An operator swings this lock by hand to keep seven wafer frames in a box. Datum: its upright pivot axis, z up from the box's underside; millimetres.

- Pivots: two holes of 2.7 in a side wall, their mouths countersunk to 5.4 at 90°. The lower opens downward at z 5 and is 11 deep; the upper opens upward at z 175 and is 9 deep.
- The arms may use only the height from z 0 to 5 and from z 175 to 182.
- Parked, the lock's bar lies in a groove 6 wide and 3.2 deep, centred 47.75 from the axis.
- Shut, it sits in round seats 3.5 wide, 47 from the axis, in sheets at z 19 and 166.
- Between those sheets seven frames, at z 32 to 152, can press on it with 48 N in all.
- It goes in after the wall is finished and comes out without tools.
- 200 a year; rinsed in water.

One bent wire can be arm, bar, hinge and its own fastening. I use 2.5 mm hard-drawn 301, with four bends in one plane, all at 5 mm radius.

The arms are 47 long, to match the seats. Their centre lines lie at z 2 and 180.5, so the wire stays 0.75 above a table and just under z 182. Each end turns back into its hole. The upper one rests on the bottom of its hole and carries the weight; the lower has 2 mm spare, so the bar is not squeezed and stays straight. To fit it, the ends are spread 18 mm and spring home.

Strength is settled by the frames. With 48 N spread over a 147 mm span, the moment is about 940 N·mm. A 2.5 wire has a modulus of 1.53 mm³, so it sees 610 MPa against about 1300. It also bows by several millimetres, the price of a wire thin enough to hide in the groove.

The part in OpenSCAD (millimetres):

```openscad
// Lock bail.

$fn = 96;

WIRE_D = 2.5;
BAIL_R = 47;
BAIL_Z = [2, 180.5];
BEND_R = 2 * WIRE_D;
BAIL_SUNK = 9;
NOTCH_Z = [5, 175];

eps = 0.01;

// Where the bends start and end
BEND_X = [BEND_R, BAIL_R - BEND_R];
BEND_Z = [BAIL_Z[0] + BEND_R, BAIL_Z[1] - BEND_R];

// Upright wire at x, from z0 to z1
module upright(x, z0, z1) {
    translate([x, 0, z0])
        cylinder(d = WIRE_D, h = z1 - z0);
}

// Level wire at z, between two bends
module arm(z) {
    translate([BEND_X[0] - eps, 0, z])
        rotate([0, 90, 0])
            cylinder(d = WIRE_D, h = BEND_X[1] - BEND_X[0] + 2 * eps);
}

// Quarter bend about [x, z], from angle a on
module bend(x, z, a) {
    translate([x, 0, z])
        rotate([90, 0, 0])
            rotate([0, 0, a])
                rotate_extrude(angle = 90)
                    translate([BEND_R, 0])
                        circle(d = WIRE_D);
}

module bail() {
    union() {
        // Ends that sink into the pivot holes
        upright(0, BEND_Z[0] - eps, NOTCH_Z[0] + BAIL_SUNK);
        upright(0, NOTCH_Z[1] - BAIL_SUNK, BEND_Z[1] + eps);

        arm(BAIL_Z[0]);
        arm(BAIL_Z[1]);
        upright(BAIL_R, BEND_Z[0] - eps, BEND_Z[1] + eps);

        bend(BEND_X[0], BEND_Z[0], 180);
        bend(BEND_X[1], BEND_Z[0], 270);
        bend(BEND_X[1], BEND_Z[1], 0);
        bend(BEND_X[0], BEND_Z[1], 90);
    }
}

bail();
```
